- Base of a waffle pack stand; holds its column upright on a machine plate. 100 a year.
- Datum: centre of the underside, X along the length.
- Machine plate: M5 threads at X = 0, ±18.75, ±37.5 and Y = ±9.375. Offer a choice of holes beside the column.
- Hand screws: M5, 25 mm shank, 10 mm shoulder bearing on the top face, 20 mm knob starting 7.5 mm above it.
- Column: 30 mm round, with flats at X = ±5 from 6 to 41 mm above the top face to clear the knobs, standing at Z = 15 ±0.03, level within 0.02 mm. Its end has M4 threads at (0, ±10) with 10.9 mm of full thread, and a hole and slot for 3 mm pins at (±11, 0), 4.5 mm deep.
- Loads: 360 N from each hand screw; 20 N sideways, 105 mm above the top face.
- Must earth the column to the machine plate. No glare.
- Room: 125 x 60 mm; mass up to 150 g.
- Clean room, isopropanol wipes.

The mass limit rules out steel at this size, so I use aluminium 6061-T6, about 134 g. At 100 a year it is milled from flat bar in two set-ups and anodised black. The underside, counterbores and dowel holes stay bare for the earth path.

Eight 5.5 mm holes follow the grid. The pair at X = 0 is left out because the column covers it. A block of 94.5 x 38.5 mm leaves 7 mm from the outer holes to the edges. After the 3 mm top chamfer, each 10 mm shoulder still sits wholly on flat metal.

M4 x 20 cap screws come up from below in 8 mm counterbores, 4.4 mm deep. Their 4 mm heads stay clear of the machine plate, and the tips enter the column by 9.4 mm. Two 2.98 mm holes, 7 mm deep, take pressed 3 mm dowels that set the column's angle.

CAD program (FreeCAD, mm):

```python
"""Foot."""

import FreeCAD as App
import Part
from FreeCAD import Vector

JOINT_Y = 10
JOINT_HOLES = [(0, -JOINT_Y), (0, JOINT_Y)]
LOWER_CLEAR_D, CBORE_D, CBORE_H = 4.5, 8, 4.4
PIN_X = 11
PIN_HOLES = [(-PIN_X, 0), (PIN_X, 0)]
PRESS_D, PRESS_DEPTH = 2.98, 7  # for dowels pressed into the foot
FOOT_L, FOOT_W, FOOT_T, FOOT_CHAMFER = 94.5, 38.5, 15, 3
GRID, MOUNT_D = 18.75, 5.5  # ISO 273 clearance for the machine plate's M5 holes
MOUNT_HOLES = [(i * GRID, j * GRID / 2) for i in (-2, -1, 1, 2) for j in (-1, 1)]

foot = Part.makeBox(FOOT_L, FOOT_W, FOOT_T, Vector(-FOOT_L / 2, -FOOT_W / 2, 0))
top_edges = [e for e in foot.Edges if e.CenterOfMass.z > FOOT_T - 0.01]
foot = foot.makeChamfer(FOOT_CHAMFER, top_edges)

holes = [Part.makeCylinder(MOUNT_D / 2, FOOT_T, Vector(x, y, 0)) for x, y in MOUNT_HOLES]
# The column's screws are sunk in the underside
for x, y in JOINT_HOLES:
    holes.append(Part.makeCylinder(LOWER_CLEAR_D / 2, FOOT_T, Vector(x, y, 0)))
    holes.append(Part.makeCylinder(CBORE_D / 2, CBORE_H, Vector(x, y, 0)))
for x, y in PIN_HOLES:
    holes.append(Part.makeCylinder(PRESS_D / 2, PRESS_DEPTH, Vector(x, y, FOOT_T - PRESS_DEPTH)))

for hole in holes:
    foot = foot.cut(hole)

result = foot.removeSplitter()
Part.show(result)
```
